- Insulates one wall bay of a cooled switch room in an outdoor steel cabin; 150 a year.
- Datum: the bay's left edge seen from outside, at floor level.
- The bay is 560 wide and 2370 high, between steel uprights.
- Outside it is a corrugated steel panel, whose innermost flats are up to 70 wide and lie 42 mm from the wall's outer face. Inside it is a 1 mm lining sheet, whose back is 79 mm from that face. Both are bonded to this part.
- A taped bundle of refrigerant pipes, 34 across, passes straight through at x = 127.5, 790 up.
- The floor can be wet up to 20 mm deep.
- Outside -25 to +40 °C. No load but the lining's weight.

The gap between panel and lining is 79 - 42 = 37 mm, and the board fills it, so that it can be glued on both faces. Foam at about 0.035 W/mK then passes about 1 W/m²K.

It is sawn from flat board, 558 x 2346, and left plain on the panel side: it bonds to the panel's inner flats and bridges the hollows between them. One millimetre is free at each side, so it slips between the uprights without trimming.

The foot stands 22 above the floor, just clear of the water, and the top stops 2 short. The pipe hole is 40, which leaves 3 round the bundle.

CAD program (build123d, mm):

```python
"""Pipe insulation."""

from build123d import *

WIDTH = 3100
WALL_TOP = 2650
WALL = 80
SHEET = 2
BASE_H = 160
TOP_RAIL_H = 120
HEAD_Z = WALL_TOP - TOP_RAIL_H
POST_H = HEAD_Z - BASE_H
JAMB_W = 50
SILL_H = 20
RIB_PITCH = 225
GROOVE_DEPTH = 35
PANEL_SET = 5
END_DOOR_W = 1720
END_DOOR_X = (WIDTH - END_DOOR_W) / 2
END_PANEL_W, END_GROOVE = END_DOOR_X - JAMB_W - WALL, 15
LINING = 1
BOARD_Y = PANEL_SET + GROOVE_DEPTH + SHEET
PIPE_HOLE = 40
PIPE_Z = 950
LV_PIPE_X = END_GROOVE + RIB_PITCH / 2
Y = Vector(0, 1, 0)
CUT = Mode.SUBTRACT


def block(xs, ys, zs, mode=Mode.ADD):
    with Locations((sum(xs) / 2, sum(ys) / 2, sum(zs) / 2)):
        Box(*(abs(b - a) for a, b in (xs, ys, zs)), mode=mode)


def bosses(d, starts, along, length, mode=Mode.ADD):
    with Locations(*(Plane(start, z_dir=along) for start in starts)):
        Cylinder(d / 2, length, align=(Align.CENTER, Align.CENTER, Align.MIN), mode=mode)


def holes(d, starts, along, depth):
    if starts:
        bosses(d, starts, along, depth, CUT)


width = END_PANEL_W
ys = (BOARD_Y, WALL - LINING)
pipe = LV_PIPE_X
hole = PIPE_HOLE

with BuildPart() as piece:
    block((1, width - 1), ys, (SILL_H + 2, POST_H - 2))
    if pipe:
        holes(hole, [(pipe, 0, PIPE_Z - BASE_H)], Y, WALL)

result = piece.part
```
